In a robot motorcycle's steering, the fork's plastic crown is clamped on a steel stem by an M4 nut from below. Between nut and crown we need a part that makes the fork turn with the stem and spreads the nut's pressure.

Datum: the stem's axis at the crown's underside. The stem is 4 mm across, with two flats facing fore and aft, 3 mm apart, from its lower end to 2.2 mm above the underside. The nut is 7 mm across flats. The crown is 4 mm thick with a 5.7 mm bore; its flat underside is 12.8 mm wide and 17 mm long, and a pocket will be made in it to suit your part. Leave at least 2 mm of plastic above. A collar fills the bore down to 2 mm above the underside.

Clamping force is about 310 N, steering torque up to 0.18 N m, and a wall adds 40 N rearward at the axle, 36 mm below. Yearly number: 200.

A rectangle, 10 mm wide and 13 mm long, keys in the crown by its long sides. Against 0.18 N m they carry about 0.18 / 0.0087 = 21 N each, which is little for plastic.

It also bears on about 100 mm² of plastic, where the nut alone would have under 20 mm², so neither the clamping force nor a knock at the wheel digs into the crown.

The hole is a 4.1 mm circle cut off by two flats 3.1 mm apart. That is 0.1 mm over the stem, so the plate slides on but barely turns.

I laser cut it from 1.5 mm stainless sheet. The plate then lies flush in its pocket with 2.5 mm of crown above it, and ends below the top of the stem's flats, so it presses on the crown and not on the stem. The corners have a 1.5 mm radius, and stainless needs no plating after the cut.

The model, in CadQuery:

```python
"""Key plate. Sits on the stem's flats and in the crown's pocket: it turns the fork, and spreads the wheel's knocks over the crown.."""

import cadquery as cq

HEAD_BEARING = dict(bore=4, d=9, w=4, flange_d=10.3, flange_t=1)  # F684ZZ
STEM_FLAT = 1.5
KEY_PLATE = (10, 13)
KEY_PLATE_T = 1.5
KEY_PLAY = 0.1
STEER_BORE = HEAD_BEARING["bore"]


def key_outline():
    return cq.Workplane("XY").rect(*KEY_PLATE).extrude(KEY_PLATE_T).edges("|Z").fillet(1.5)


def key_slot():
    flats = cq.Workplane("XY").rect(2 * STEER_BORE, 2 * STEM_FLAT + KEY_PLAY).extrude(KEY_PLATE_T)
    return cq.Workplane("XY").circle((STEER_BORE + KEY_PLAY) / 2).extrude(KEY_PLATE_T).intersect(flats)


plate = key_outline().cut(key_slot())

result = plate
```
